A plastic gripper housing hangs from a robot adapter by four M6 bolts, and each bolt needs a metal thread in the housing. We use 8,000 of these a year.

Take the housing's mounting face as zero; the thread's face lies flush with it. The bolt enters 6 to 7.5 mm and is tightened to 2.5 N m, which pulls 2.1 kN. The adapter may miss the metal, and then the plastic has to carry that whole pull.

The plastic is PBT-GF30, injected round the piece under pressure, with a short-term strength of about 130 MPa. Its boss is 13.9 mm across at the narrow end and 17 mm deep. No melt may reach the thread. The site is a food plant with daily washing.

Two loads have to reach the plastic: the bolt's torque and its pull. A hexagon, 7.5 mm across flats, takes the torque. A flange 11.5 mm across and 1.8 mm thick at the buried end takes the pull. Its ledge outside the hexagon is 104 − 49 = 55 mm², so 2.1 kN presses with 38 MPa, well under the plastic's strength.

At 15.5 mm long, the insert puts 13.7 mm of plastic above that ledge and leaves 1.5 mm below.

The blind thread is full for 9 mm, past the longest bolt, with 3 mm more for the tap's tip. The drilled hole stops about 1 mm short of the end, which keeps the melt out.

Stainless 304 suits the washing. Cold heading forms hexagon and flange from a slug, where turning them would cut away nearly half of an 11.5 mm bar. Facing, drilling and tapping follow.

The model, in build123d:

```python
"""Mounting insert."""

from math import cos, radians, tan
from build123d import *

FINE_DRAFT = 0.5  # degrees, lean's default; no face of this insert is drafted
EDGE_R = 0.5
FINE_R = 0.2
DRILL_POINT = 140
THREAD_LEAD = 0.1
TAP_LEAD = 3  # pitches by which the tap's tip passes the full thread
MOUNT_INSERT = dict(
    d=6, pitch=1, flats=7.5,
    length=15.5, full_thread=9, drilled=13.6, flange_d=11.5, flange_h=1.8,
)


def lean(length, angle=FINE_DRAFT):
    """How far a face at this angle runs sideways over its length."""
    return length * tan(radians(angle))


def section(corners, plane=Plane.XZ):
    """A closed outline through corners (u, v), or (u, v, radius) where they are rounded."""
    with BuildSketch(plane) as sketch:
        with BuildLine():
            Polyline([corner[:2] for corner in corners], close=True)
        make_face()
        for u, v, radius in (corner for corner in corners if len(corner) == 3):
            fillet(sketch.vertices().sort_by_distance((u, v))[0], radius)
    return sketch.sketch


def flanged_blank(flats, length, flange_d, flange_h, **_):
    """The outside of a mounting insert: the hexagon takes the bolt's torque, the flange its pull."""
    with BuildPart() as blank:
        with BuildSketch():
            RegularPolygon(flats / 2 / cos(radians(30)), 6)
        extrude(amount=-length)
        revolve(section([(0, -length), (flange_d / 2, -length, EDGE_R), (flange_d / 2, flange_h - length, FINE_R),
                         (0, flange_h - length)]), Axis.Z)
    return blank.part


def tap_reach(pitch, full_thread):
    """Depth of a blind thread with its run-out."""
    return full_thread + TAP_LEAD * pitch


def closed_insert(blank, d, pitch, full_thread, drilled, **outside):
    """An insert with a blind thread, which lets neither melt nor air through. Its face is at z = 0."""
    core, tapped = (d - pitch) / 2, tap_reach(pitch, full_thread)
    with BuildPart() as insert:
        add(blank(**outside))
        revolve(section([(0, 0), (d / 2 + THREAD_LEAD, 0), (d / 2, -THREAD_LEAD), (d / 2, -tapped), (core, -tapped),
                         (core, -drilled), (0, -drilled - lean(core, 90 - DRILL_POINT / 2))]), Axis.Z, mode=Mode.SUBTRACT)
    return insert.part


result = closed_insert(flanged_blank, **MOUNT_INSERT)
```
